A drive unit's suspension spring pushes up against this cap, which closes the top of its bracket. Datum: the steering axis and the bracket's top face, on which the cap stands; y rearward.
- Bracket: four M6 threads at x ±88, y 22 and 81.
- Spring: 900 N at most, upward on the axis, through a thrust bearing 28 mm across that meets the cap 61 mm above the datum. An 8 mm stem centres the bearing.
- Lift block: its top, with shims, also reaches 61 mm; two M8 from above at x ±30, y 72. Block and wires fill x ±60.
- Cable anchor: one M4 on top at y -16.
- Cable posts steer with the wheels. They sweep past 56 to 69 mm from the axis, as far back as y 12, up to 16 mm above the datum.
- Nothing above 90 mm.
- Indoors, dry.
- Quantity: 600 a year.

Both the bearing and the block meet the cap at 61 mm, so a flat crown on two folded walls serves them with one face. I cut it from 4 mm S235 by laser, fold it and powder coat it; no tool has to be paid for. The walls stand 136 mm apart outside, clear of the wires.

The spring acts on the axis, but the cable posts let the folded part begin only at y 13.5. A flat nose of 45 mm radius reaches forward past the axis and takes the M4 for the cable anchor. This overhang loads the front of the folds most, and that is where I would measure strain first. The two M8 screws tie the crown down to the block behind it.

The stem's 8 mm hole is left out of the laser's cut, and drilled and reamed after folding and coating, placed from the four screw holes, so that bends don't shift it. A second 8 mm hole lies at y 42.

The model, in CadQuery:

```python
"""Cap. The bracket's top face, the brief's datum, lies at z = 187 (WING_TOP); x and y start from the steering axis."""

import math
import cadquery as cq

CLEAR = {4: 4.5, 5: 5.5, 6: 6.6, 8: 9}  # ISO 273 medium
PILOT_STEM = 8
WING_TOP = 187
HAT_X = 68
HAT_Y = 13.5
CAP_T, CAP_TOP, CAP_X, CAP_BACK, CAP_NOSE, CAP_BLEND, CAP_CORNER = 4, 252, 96, 92, 45, 8, 2
CAP_SCREW_X, CAP_SCREW_Y, CAP_HOLE, CAP_HOLE_Y = 88, (22, 81), 8, 42
LUG_Y = -16
BLOCK_T = 16
BLOCK_Y = 64
BLOCK_SCREW_X = 30


def hat_section(tip, t, brim_top, crown_top):
    """The right half of the hat's outline, from the crown's top to its underside."""
    wall, brim, crown = HAT_X - t, brim_top - t, crown_top - t
    return [(0, crown_top), (HAT_X, crown_top), (HAT_X, brim_top), (tip, brim_top),
            (tip, brim), (wall, brim), (wall, crown), (0, crown)]


def at_corners(*corners):
    """A test for edges along y that stand at these (x, z) corners, on either side."""
    return lambda e: any(math.dist((abs(e.Center().x), e.Center().z), p) < 0.01 for p in corners)


CAP_SECTION = hat_section(CAP_X, CAP_T, WING_TOP + CAP_T, CAP_TOP)
CAP_SCREWS = [(side * CAP_SCREW_X, y) for side in (1, -1) for y in CAP_SCREW_Y]
BLOCK_SCREWS = [(side * BLOCK_SCREW_X, BLOCK_Y + BLOCK_T / 2) for side in (1, -1)]

# the folded sheet: inside radius t, outside radius 2 t
outline = CAP_SECTION[1:-1] + [(-x, z) for x, z in CAP_SECTION[-2:0:-1]]
_, crown_outer, brim_inner, _, _, brim_outer, crown_inner, _ = CAP_SECTION
cap = (
    cq.Workplane("XZ")
    .polyline(outline)
    .close()
    .extrude(CAP_BACK + 1, both=True)
    .edges("|Y")
    .filter(at_corners(crown_inner, brim_inner))
    .fillet(CAP_T)
    .edges("|Y")
    .filter(at_corners(crown_outer, brim_outer))
    .fillet(2 * CAP_T)
)

nose_x = math.sqrt(CAP_NOSE**2 - HAT_Y**2)
plan = (
    cq.Workplane("XY")
    .moveTo(-CAP_X, CAP_BACK)
    .lineTo(-CAP_X, HAT_Y)
    .lineTo(-nose_x, HAT_Y)
    .threePointArc((0, -CAP_NOSE), (nose_x, HAT_Y))
    .lineTo(CAP_X, HAT_Y)
    .lineTo(CAP_X, CAP_BACK)
    .close()
    .extrude(CAP_TOP + 1)
    .edges("|Z")
    .edges("<X or >X")
    .fillet(CAP_CORNER)
    .edges("|Z")
    .filter(lambda e: abs(e.Center().x) < CAP_NOSE)
    .fillet(CAP_BLEND)
)
cap = cap.intersect(plan)

for holes, d in ((CAP_SCREWS, CLEAR[6]), (BLOCK_SCREWS, CLEAR[8]), ([(0, CAP_HOLE_Y)], CAP_HOLE), ([(0, 0)], PILOT_STEM), ([(0, LUG_Y)], 4)):  # the last is tapped M4
    cap = cap.cut(cq.Workplane("XY").pushPoints(holes).circle(d / 2).extrude(CAP_TOP + 1))

result = cap
```
